Upper of two plates that clamp a parcel drone's six arms. Datum: the craft's vertical axis; arms at 0, 60 ... 300°, nose at 270° (-y).

- Each arm has two 5.95 mm spigots, 1.8 mm proud: at radius 171, and at 111 (121 on the 0° and 180° arms). Landing pushes 1.8 kN inward on an outer spigot.
- These pass through: a central liner, 203.4 x 85.4, corners R10; an autopilot tray, 66 x 100, at y = -105; a circuit board, 70 x 104, at y = 111; motor leads just inboard of each tube's end (radius 103, or 113 at 0° and 180°); looms at 30, 150, 210 and 330°, around radius 165.
- A 14 x 26 socket sits at radius 138, 150°, its M3 screws 36 apart across the radius.
- Six motor controllers lie on top at radius 146 and need cooling.
- A gasket bears 180 to 184 from the axis, along six flats; the lid's inside is at 185.3.
- 50 a year.

The plate is flat, so it can be a hard alloy that wouldn't bend well: 7075-T6, 2 mm, laser-cut and anodised. A spigot bears on about 1.5 mm of it past its chamfer, so 1,800 / (5.95 × 1.5) = 202 MPa, well under the alloy's yield of about 500.

Only the outer spigot holes are reamed, to 6.0 mm, and they take the load. The inner ones are 6.2, so that small errors in pitch don't stop the arms from going in.

The outline is a hexagon 184 mm from axis to flat, which carries the whole gasket and stays 1.3 mm inside the lid. Tray and board get 3 mm of room all round. The lead windows are 9 x 16 mm; at the side arms only 2 mm of metal is left between window and battery opening, one plate thickness, which the laser can still cut. Aluminium also spreads the controllers' heat.

The part in build123d (millimetres):

```python
"""Deck."""

from math import cos, radians
from build123d import *

CLEAR_M3 = 3.4
ARM_ANGLES = (0, 60, 120, 180, 240, 300)
MAST_ANGLES = (0, 180)
LEG_ROOT = 103
SIDE_ROOT = 113
ARM_ROOTS = {angle: SIDE_ROOT if angle in MAST_ANGLES else LEG_ROOT for angle in ARM_ANGLES}
ROOT_INSET, OUTER_BOLT = 8, 171  # the inner bolt stands this far from the tube's end
SPIGOT_D = 6
SLEEVE_PLAY = 0.2
DECK_T = 2
DECK_APOTHEM = 184
PLATE_CORNER = 18
BATTERY_OPENING = (204, 86, 10)
WINDOW_BAYS = (30, 150, 210, 330)
DECK_WINDOW = ((152, -62), (190, 0), (152, 62))
PHASE_WINDOW = (9, 16, 2)
PILOT_Y = -105
PILOT_WELL = (72, 106)
BOARD_Y = 111
BOARD_WELL = (76, 110)
MAIN_SOCKET_R = 138
MAIN_SOCKET = (14, 26)
MAIN_SOCKET_SCREWS = 36


def hexagon(apothem, corner, nose=0):
    """Round-cornered hexagon with a flat toward each arm; nose cuts the forward corner back."""
    with BuildSketch() as outline:
        RegularPolygon(apothem, 6, major_radius=False, rotation=30)
        if nose:
            split(bisect_by=Plane.XZ.offset(apothem / cos(radians(30)) - nose), keep=Keep.BOTTOM)
        fillet(outline.vertices(), corner)
    return outline.sketch


def rounded(points, radius):
    with BuildSketch() as outline:
        Polygon(*points, align=None)
        fillet(outline.vertices(), radius)
    return outline.sketch


def on_arm(angle, radius=0, beside=0, height=0):
    return Rot(0, 0, angle) * Pos(radius, beside, height)


INNER_BOLTS = [on_arm(angle, root + ROOT_INSET) for angle, root in ARM_ROOTS.items()]
OUTER_BOLTS = [on_arm(angle, OUTER_BOLT) for angle in ARM_ANGLES]


def spigot_holes():
    """The outer hole of each arm is reamed and takes the shear; the inner one has play for the pitch."""
    with BuildSketch() as holes:
        with Locations(*OUTER_BOLTS):
            Circle(SPIGOT_D / 2)
        with Locations(*INNER_BOLTS):
            Circle((SPIGOT_D + SLEEVE_PLAY) / 2)
    return holes.sketch


outline, window, holes = hexagon(DECK_APOTHEM, PLATE_CORNER), rounded(DECK_WINDOW, 4), spigot_holes()
with BuildPart() as deck:
    with BuildSketch():
        add(outline)
        RectangleRounded(*BATTERY_OPENING, mode=Mode.SUBTRACT)
        with Locations((0, PILOT_Y)):
            RectangleRounded(*PILOT_WELL, 6, mode=Mode.SUBTRACT)
        with Locations((0, BOARD_Y)):
            RectangleRounded(*BOARD_WELL, 6, mode=Mode.SUBTRACT)
        with Locations(*[Rot(0, 0, bay) for bay in WINDOW_BAYS]):
            add(window, mode=Mode.SUBTRACT)
        with Locations(*[on_arm(angle, root - PHASE_WINDOW[0] / 2) for angle, root in ARM_ROOTS.items()]):
            RectangleRounded(*PHASE_WINDOW, mode=Mode.SUBTRACT)
        with Locations(on_arm(150, MAIN_SOCKET_R)):
            RectangleRounded(MAIN_SOCKET[0] + 0.6, MAIN_SOCKET[1] + 0.6, 1.5, mode=Mode.SUBTRACT)
            with GridLocations(0, MAIN_SOCKET_SCREWS, 1, 2):
                Circle(CLEAR_M3 / 2, mode=Mode.SUBTRACT)
        add(holes, mode=Mode.SUBTRACT)
    extrude(amount=DECK_T)

result = deck.part
```
